This deck roofs a plate reader's chamber and carries its optics. Datum: centre line, x right, y back.

**Below**
- Walls tapped M4 at (±176, -170), (±176, 130) and (±100, 196); their outer faces are at x ±180, y -228.5 and 200.
- Three lens mounts, thread M22 x 1, at (-30, -95), (-8, -60) and (-30, -32).
- A fixed 4 mm pin at (-24, -218).
- A heated plate on M3 screws at x -108 and 78, y -190 and 122.

**Above**
- Filter unit, tapped M4 at (-25, -71) and (9, -71).
- Two spectral housings, tapped M3 at x ±16 and ±154, y 37 and 87.
- Posts for the cover, tapped M4, at (±145, 184) and (-80, -144).
- A cable grommet for an 18 mm hole at (40, 150).

Optics weigh 3 kg, the cover 3 kg. Sag under 0.2 mm. The lower shell's inside is at y -232. 600 a year.

Everything mounts square to the deck's two faces, so a flat plate does the job: 6061-T6, laser-cut, then drilled, reamed and tapped in a jig. Black anodising keeps stray light down.

It measures 364 x 432 mm, which covers all four walls and stays 3 mm clear of the lower shell in front.

Thickness follows from sag. Take all 60 N at mid-span, between side walls whose middles are 352 mm apart: 60 x 352³ / (48 x 69,000 x 7,776) = 0.10 mm at 6 mm thick. The real load is spread, so it sags less.

Six millimetres also leaves room for the lens mounts' M22 x 1 threads. The three optical axes are therefore set in one piece. The heated plate's M3 threads go right through.

The pin's hole is reamed to 3.97 mm for a press fit. Walls, filter unit, housings and posts get clearance holes, because their threads are in the neighbours.

The part in CadQuery (millimetres):

```python
"""Optics deck."""

import cadquery as cq

CLEAR = {3: 3.4, 4: 4.5}  # clearance holes
PORT_AT = (-80, -144)
SLOT_X = 29
OPTICS_T = 6
WALL_X, WALL_Y = 176, 196  # middles of the chamber's walls
DECK_BACK = WALL_Y + 7
WALL_HOLES = [(x, y) for x in (-WALL_X, WALL_X) for y in (-170, 130)] + [(-100, WALL_Y), (100, WALL_Y)]
ROOF_LOOM = (40, 150)
LOOM_D = 18
HEAT_X = (-115, 85)
HEAT_HOLES = [(x, y) for x in (HEAT_X[0] + 7, HEAT_X[1] - 7) for y in (-190, 122)]
CARRIER = (SLOT_X, -315)
CAM_PIN = (CARRIER[0] - 53, CARRIER[1] + 97)
SCOPE = (-30, -95)  # the front lens mount
FILTER_HEAD = (-8, -60)
MONO_HEAD = (SCOPE[0], -32)
BARREL_THREAD = 22
HEADS = [SCOPE, FILTER_HEAD, MONO_HEAD]
HOUSING_HOLES = [(FILTER_HEAD[0] + x, FILTER_HEAD[1] - 11) for x in (-17, 17)]
MONOS = [(x, 62) for x in (-85, 85)]
MONO_HOLES = [(mx + x, my + y) for mx, my in MONOS for x in (-69, 69) for y in (-25, 25)]
HOOD_POSTS = [(-145, 184), (145, 184), PORT_AT]

HOLES = [  # diameter, places
    (BARREL_THREAD, HEADS),
    (LOOM_D, [ROOF_LOOM]),
    (3.97, [CAM_PIN]),
    (CLEAR[4], WALL_HOLES),
    (3, HEAT_HOLES),  # threads for the heated plate's screws
    (CLEAR[4], HOUSING_HOLES),
    (CLEAR[3], MONO_HOLES),
    (CLEAR[4], HOOD_POSTS),
]

part = (
    cq.Workplane("XY")
    .moveTo(0, (DECK_BACK - 229) / 2)
    .rect(2 * 182, DECK_BACK + 229)
    .extrude(OPTICS_T)
    .edges("|Z")
    .fillet(8)
)

for d, points in HOLES:
    part = part.faces(">Z").workplane(origin=(0, 0, OPTICS_T)).pushPoints(points).hole(d)

result = part
```
